- Finger key of a pipette controller. One fills and one empties; both use the same part, so 40,000 a year.
- It is pushed by hand on to a round stem that already stands out of the closed housing, and isn't taken off again.
- Datum: the stem's outer end, on its axis.
- Stem: 10.4 mm across, bore 7.6 mm. A groove in the bore, 7.86 mm across, lies 2.8 to 3.4 mm in. A slot in the rim, 1.6 mm wide and deep, faces the lower side. The stem itself can't turn.
- The other key's axis is 21 mm away, above or below, and the two move separately by 5.5 mm.
- The finger works it for hours a day at up to 7.3 N. It must survive 50 N.
- Room temperature, 10 to 35 °C; skin contact; wiped with 70% ethanol.

Hours of use ask for a broad face, and the 21 mm pitch limits its height. I make it an oval, 17.5 mm high and 15 mm wide, which leaves 3.5 mm between the keys. A cylindrical dish of 24 mm radius seats the finger, and the edges are rounded by 0.6 mm.

The cap is injection moulded in ABS. The stem's end sinks 2.5 mm into its back, leaving about 2 mm of plastic under the dish. A press of 50 N goes straight on to the stem's end ring: 50 N / 37 mm² = 1.4 MPa.

A hollow spigot, 7.7 mm across, is a press fit of 0.1 mm in the stem's bore. A small ring on it clicks into the groove, so the hold doesn't rest on friction alone.

An oval would look and feel wrong if it sat askew. A key 1.5 mm wide enters the stem's slot and lets it go on one way only.

The part in build123d (millimetres):

```python
"""Button cap. Origin: on the stem's axis at the cap's back, 2.5 mm inward of the stem's outer end (z = -2.5).
z points into the housing, so the finger's side is at negative z; x points to the lower side."""

from build123d import *

KEY_H, KEY_W, KEY_T, KEY_DISH, STEM_R = 17.5, 15, 4.6, 24, 5.4
STEM_END = -2.5
STEM_BORE_R = 3.8
RING = 0.13
STEM_KEY = 1.5  # keeps the oval cap upright
LOW = (Align.CENTER, Align.CENTER, Align.MIN)


def turned(*points):
    """A round body about z from (radius, height) points; a third number rounds that corner."""
    with BuildPart() as part:
        with BuildSketch(Plane.XZ) as profile:
            Polygon(*[p[:2] for p in points], align=None)
            for r, z, radius in (p for p in points if len(p) > 2):
                fillet(profile.vertices().sort_by_distance((r, z, 0))[0], radius)
        revolve(axis=Axis.Z)
    return part.part


with BuildPart() as part:
    for z, less in ((0, 0), (-7, 0.15)):
        with BuildSketch(Plane.XY.offset(z)):
            Ellipse(KEY_H / 2 - less, KEY_W / 2 - less)
    loft()
    with Locations((0, 0, -KEY_T - KEY_DISH)):  # dished for the finger
        Cylinder(KEY_DISH, KEY_H, rotation=(90, 0, 0), mode=Mode.SUBTRACT)
    fillet([e for e in part.edges() if e.bounding_box().size.Y > 1], 0.6)
    add(turned((0, STEM_END), (STEM_R - 0.1, STEM_END), (STEM_R - 0.05, 0), (0, 0)), mode=Mode.SUBTRACT)
    add(turned((2.4, STEM_END), (STEM_BORE_R + 0.048, STEM_END), (STEM_BORE_R + 0.048, 0), (STEM_BORE_R + RING, 0.3), (STEM_BORE_R + RING, 0.7),
               (STEM_BORE_R - 0.3, 2), (2.5, 2)))  # spigot with a ring that clicks into the stem
    with Locations((STEM_R - 0.8, 0, STEM_END)):
        Box(2, STEM_KEY, STEM_KEY, align=LOW)

result = part.part
```
